- Body and air cylinder of a pneumatic gripper; 2 to 8 bar. Datum: base, z = 0.
- Robot plate: four M6 at 45°, 135°, 225°, 315° and two 5 mm dowels at 0° and 180°, on a 40 mm circle.
- Piston for a 50 mm bore: rests at z = 14, rises 7.5 mm and must not slam at either end. Its seal works between z = 21 and 32. Air gaps remain at z = 14 to 16.5 and 39 to 40. Its screw head, 13 mm wide, hangs to z = 7.5.
- Cover: 49 mm nose in the bore from z = 40, 51.9 mm spigot above z = 44 with an O-ring at z = 46 to 48.7, 66.8 mm flange seated at z = 54.
- Six M4 × 70 screws from the base, ending at z = 75.5, on a 59 mm circle, 22° each side of 60°, 180° and 300°. A 3 mm dowel at 14° on that circle stands 18 mm above the seat.
- Two G1/8 fittings at 180°, 22 mm apart; type 8 switch slots at 120° and 240°.
- Room: 80 mm across, up to z = 56.5.
- 3,000 a year.

The switch slots run the full length, so an extrusion in 6061-T6 supplies them and machining does the rest. At 70 mm diameter, 4.8 mm remains between slot and bore.

The bore is fine bored, hard anodised and polished for the seal. It widens to 52 mm for the cover above z = 42.4, with a ramp that leads the seal in.

Each port is blind, 8 mm deep from a milled flat, and a 2 mm drilling goes on at z = 15.25 or 39.5. Both drillings miss the seal's track and limit the speed. The port's floor is only 1 mm thick; at 8 bar it sees 0.75 × 0.8 × (4.4 / 1)² = 12 MPa.

A 15 mm pocket, 7.5 mm deep, takes the screw head and leaves a 6.5 mm floor. The M6 holes end 2 mm short of the bore, so they cannot leak. Counterbores 5.5 mm deep sink the M4 heads below the mounting face.

The part in CadQuery (millimetres):

```python
"""Housing."""

import math
import cadquery as cq

piston_stroke = 7.5
jaw_angles = (60, 180, 300)
port_angle = jaw_angles[1]
sector_angles = tuple(a - 60 for a in jaw_angles)
edge = 0.3
seal_ramp, seal_ramp_l = 0.6, 2  # 17 degrees at the mouth, where the cover's O-ring enters
drill_point = 140
pitch = {4: 0.7, 5: 0.8, 6: 1, 8: 1.25}  # ISO metric coarse
housing_d, housing_h = 70, 56.3
register_d, register_depth = 67, 2.3  # takes the cover's flange, whose edge closes the sensor slots
deck_z = housing_h - register_depth
bore_d, floor_z, floor_r = 50, 14, 1.2  # H8, fine bored, and polished to Ra 0.3 after anodising
cover_seat_d, track_top_z, track_ramp_l = 52, 42.4, 1.8  # the bore widens to the cover's seat above the upper port's floor
sump_d, sump_depth = 15, 7.5  # room for the piston screw's head
sensor_angles = (port_angle + 60, port_angle - 60)
sensor_mouth, sensor_w, sensor_depth, sensor_lip = 5.3, 6.5, 5.2, 1.4  # T-slot for type 8 proximity switches
sensor_r, sensor_lip_r = 0.4, 0.25
flat_depth, flat_l, flat_z, flat_r = 1, 40, 27, 0.5
port_spacing = 22
port_zs = (flat_z - port_spacing / 2, flat_z + port_spacing / 2)  # the lower opens, the upper closes
port_face = housing_d / 2 - flat_depth
port_d = 9.728
port_core_d = 8.8
port_thread_l, port_depth = 6.6, 8  # blind, for pneumatic studs to ISO 16030
restrictor_d, restrictor_depth = 2, 10  # a drilling through each port's floor limits the jaws' speed
mount_pcd, mount_d, mount_thread_l, mount_depth = 40, 6, 9, 11  # four M6 for the adapter plate
mount_angles = (45, 135, 225, 315)
dowel_d, dowel_l, dowel_angles = 5, 7, (0, 180)  # 5 H8 for ISO 8734 dowels
ream_stock, ream_runout = 0.2, 1.5
screw_pcd = 59
screw_clear_d = 4.5
screw_aside = 22
screw_angles = tuple(a + side * screw_aside for a in jaw_angles for side in (-1, 1))  # one on each side of each jaw
screw_cbore_d, screw_cbore_depth = 7.5, 5.5
locator_d = 3
locator_seat_l = 6
locator_aside = 14
locator_angle = sector_angles[0] + locator_aside  # between two of the body screws
press = 0.02  # under a dowel's size, reamed
piston_h = 18.5
lower_boss_h = 2.5
upper_boss_h = 1
cover_z = floor_z + piston_h + piston_stroke
restrictor_zs = (floor_z + lower_boss_h / 2, cover_z - upper_boss_h / 2)  # each opens into the gap that the piston's stop leaves


def polar(r, angle, z=0):
    return (r * math.cos(math.radians(angle)), r * math.sin(math.radians(angle)), z)


def turned(*points):
    """A solid of revolution about z, from (radius, z) corners."""
    return cq.Workplane("XZ").polyline(points).close().revolve(360, (0, 0, 0), (0, 1, 0))


def point_l(d, point=drill_point):
    return d / 2 / math.tan(math.radians(point / 2))


def blind_hole(d, length, drill_d, depth):
    """The room of a tapped or reamed hole along +z, with its pilot and the drill's point."""
    return turned((0, 0), (d / 2, 0), (d / 2, length), (drill_d / 2, length), (drill_d / 2, depth), (0, depth + point_l(drill_d)))


def tapped_hole(d, length, depth):
    return blind_hole(d, length, d - pitch[d], depth)


def dowel_hole(d, fit, length):
    mouth = turned((0, 0), (d / 2 + edge, 0), (0, d / 2 + edge))
    return blind_hole(d + fit, length, d - ream_stock, length + ream_runout).union(mouth)


def sensor_slot():
    """What the extrusion die leaves out of the round section, on the -x side."""
    r = housing_d / 2
    lip_x, back_x = sensor_lip - r, sensor_depth - r
    # Centre of the mouth's rounding, and where it meets the outside
    round_y = sensor_mouth / 2 + sensor_r
    round_x = -math.sqrt((r - sensor_r) ** 2 - round_y ** 2)
    outer_x, outer_y = (c * r / (r - sensor_r) for c in (round_x, round_y))
    return (
        cq.Workplane("XY")
        .moveTo(back_x, 0)
        .lineTo(back_x, sensor_w / 2)
        .lineTo(lip_x, sensor_w / 2)
        .lineTo(lip_x, sensor_mouth / 2)
        .lineTo(round_x, sensor_mouth / 2)
        .tangentArcPoint((outer_x, outer_y), relative=False)
        .lineTo(-r - edge, outer_y)
        .lineTo(-r - edge, 0)
        .mirrorX()
        .extrude(housing_h)
        .edges("|Z").edges(">>X[-2]").fillet(sensor_lip_r)
        .edges("|Z").edges(">X").fillet(sensor_r)
    )


r, register, seat, bore = housing_d / 2, register_d / 2, cover_seat_d / 2, bore_d / 2
housing = (
    turned((0, 0), (r - edge, 0), (r, edge), (r, housing_h - edge), (r - edge, housing_h),
           (register + edge, housing_h), (register, housing_h - edge), (register, deck_z),
           (seat + seal_ramp, deck_z), (seat, deck_z - seal_ramp_l), (seat, track_top_z + track_ramp_l),
           (bore, track_top_z), (bore, floor_z), (0, floor_z))
    .edges(cq.selectors.NearestToPointSelector((0, 0, floor_z)))
    .fillet(floor_r)
    .copyWorkplane(cq.Workplane("XY", origin=(0, 0, floor_z)))
    .hole(sump_d, sump_depth)
)
for a in sensor_angles:
    housing = housing.cut(sensor_slot().rotate((0, 0, 0), (0, 0, 1), a - 180))

# Port flat and ports
port_flat = cq.Workplane("XY").box(2 * flat_depth, housing_d, flat_l).edges("|Y").fillet(flat_r)
port_plane = cq.Workplane(cq.Plane(polar(port_face, port_angle), (0, 0, 1), polar(1, port_angle)))  # x runs up the housing
housing = (
    housing.cut(port_flat.translate((-r, 0, flat_z)))
    .copyWorkplane(port_plane)
    .pushPoints([(z, 0) for z in port_zs])
    .cboreHole(port_core_d, port_d, port_thread_l, port_depth)
    .copyWorkplane(port_plane)
    .pushPoints([(z, 0) for z in restrictor_zs])
    .hole(restrictor_d, restrictor_depth)
)

# Base: mounting threads, dowel holes and the body screws' bores
for a in mount_angles:
    housing = housing.cut(tapped_hole(mount_d, mount_thread_l, mount_depth).translate(polar(mount_pcd / 2, a)))
for a in dowel_angles:
    housing = housing.cut(dowel_hole(dowel_d, 0, dowel_l).translate(polar(mount_pcd / 2, a)))
base_plane = cq.Workplane(cq.Plane((0, 0, 0), (1, 0, 0), (0, 0, -1)))  # seen from below, so angles run backwards
housing = (
    housing.copyWorkplane(base_plane)
    .pushPoints([polar(screw_pcd / 2, -a) for a in screw_angles])
    .cboreHole(screw_clear_d, screw_cbore_d, screw_cbore_depth)
)
locator_hole = dowel_hole(locator_d, -press, locator_seat_l).rotate((0, 0, 0), (1, 0, 0), 180)
housing = housing.cut(locator_hole.translate(polar(screw_pcd / 2, locator_angle, deck_z)))

result = housing
```
